In each lifting unit of a heavy cart, four steel rods slide in a carrier block and take all side loads. Design the bearing between rod and block; the yearly need is 288.

Datum is the block's top face. The block has an 80 mm bore right through its 140 mm depth, and the lowest 20 mm are kept for a wiper. The rod is 69.84 mm over its chrome and slides 100 mm, slowly. A bought wiper of 70 × 80 × 7 mm must seal it at the top as well.

A side force of up to 13 kN acts on the rod's line, 270 mm below the datum.

Above the block, a cylinder flange of 220 mm diameter has its centre 157 mm from the bore's axis. The next part overhead comes down to 106 mm. The floor throws up grit, and grease has to be supplied from the side, above the block.

The force acts well below the block, so it tilts the rod as well as pushing it. Length is what helps, and I use more than the block offers.

The sleeve is turned from phosphor bronze tube, 140 mm long. 116 mm sit in the bore, and a 24 mm collar stands on top. The running surface is then 133 mm long. Edge pressure is about 13,000 / (70 × 133) + 6 × 2.87 × 10⁶ / (70 × 133²) = 15 MPa, which greased bronze takes at this slow speed.

The seat is 80.05 mm, a light press fit. It closes the 70 mm bore by about 0.045 mm and leaves 0.11 mm of play. Seat and bore are turned in one chucking, so they are concentric.

The collar houses the wiper, an M8 × 1 hole for a grease nipple and a 5 mm groove that spreads the grease. At 92 mm diameter it clears the cylinder flange by 1 mm.

The model, in build123d:

```python
"""Guide sleeve. z = 0 is its lower end, and z points up; the block's top face, the brief's datum, lies at z = 116."""

import math
from build123d import *

BUSH_PRESS = 0.05
ROD_D = 70
SLEEVE_D = 80
SLEEVE_LONG = 116
SLEEVE_COLLAR = (92, 24)
ROD_WIPER, SLEEVE_NIPPLE_Z, GREASE_WAY = (SLEEVE_D, 7), SLEEVE_LONG + 8.5, 5
SLEEVE_SHAPE = dict(outside=[(SLEEVE_D + BUSH_PRESS, SLEEVE_LONG), SLEEVE_COLLAR], inside=[(ROD_D, SLEEVE_LONG + SLEEVE_COLLAR[1] - ROD_WIPER[1]), ROD_WIPER],
                    inner_groove=(SLEEVE_NIPPLE_Z - GREASE_WAY / 2, GREASE_WAY, ROD_D + 3))
LEAD_IN = 1


def revolved(points):
    """A solid of revolution about z from its half section (r, z)."""
    return Solid.revolve(Face(Wire.make_polygon([(r, 0, z) for r, z in points])), 360, Axis.Z)


def sink(places, section):
    cutter = revolved([(0, 0), *section, *([(0, section[-1][1])] if section[-1][0] else [])])
    with Locations(*places):
        add(cutter, mode=Mode.SUBTRACT)


def bore(places, d, depth):
    sink(places, [(d / 2, 0), (d / 2, -depth)])


def contour(shape, side):
    """The line (r, z) along the diameters and lengths of a turned shape's "outside" or "inside", with a lead-in on each outer corner."""
    steps, sign, points, z = shape.get(side, [(0, length_of(shape))]), 1 if side == "outside" else -1, [], 0
    for k, (d, long) in enumerate(steps):
        edges = []
        for end, other in enumerate((k - 1, k + 1)):
            step = sign * (d - steps[other][0]) / 2 if 0 <= other < len(steps) else LEAD_IN * 3
            size = min(LEAD_IN, step / 2, long / 4)
            plain = (0, 0) if step <= 0 or not d else (size, size) if step > 0.5 else (step, 2 * LEAD_IN)
            edges.append(shape.get("cones", {}).get((d, end), plain))
        (drop, start), (rise, end) = edges
        points += [(d / 2 - sign * drop, z), (d / 2, z + start)]
        z += long
        points += [(d / 2, z - end), (d / 2 - sign * rise, z)]
    return [p for p, q in zip(points, [*points[1:], (-1, -1)]) if math.dist(p, q) > 1e-6]


def length_of(shape):
    return sum(long for _, long in shape["outside"])


def half_section(shape):
    """The sketch that a turned piece is revolved from."""
    with BuildSketch(Plane.XZ) as section:
        Polygon(*contour(shape, "outside"), *reversed(contour(shape, "inside")), align=None)
        for z, wide, d in shape.get("grooves", []):
            with Locations((d / 2, z)):
                Rectangle(d, wide, align=Align.MIN, mode=Mode.SUBTRACT)
        if "inner_groove" in shape:
            z, wide, d = shape["inner_groove"]
            with Locations((0, z)):
                Rectangle(d / 2, wide, align=Align.MIN, mode=Mode.SUBTRACT)
    return section.sketch


SLEEVE_NIPPLE_SEAT = Location(Plane((SLEEVE_COLLAR[0] / 2, 0, SLEEVE_NIPPLE_Z), x_dir=(0, 0, 1), z_dir=(1, 0, 0)))

with BuildPart() as sleeve:
    revolve(half_section(SLEEVE_SHAPE), Axis.Z)
    bore([SLEEVE_NIPPLE_SEAT], 8, SLEEVE_COLLAR[0] / 2)  # M8 x 1

result = sleeve.part
```
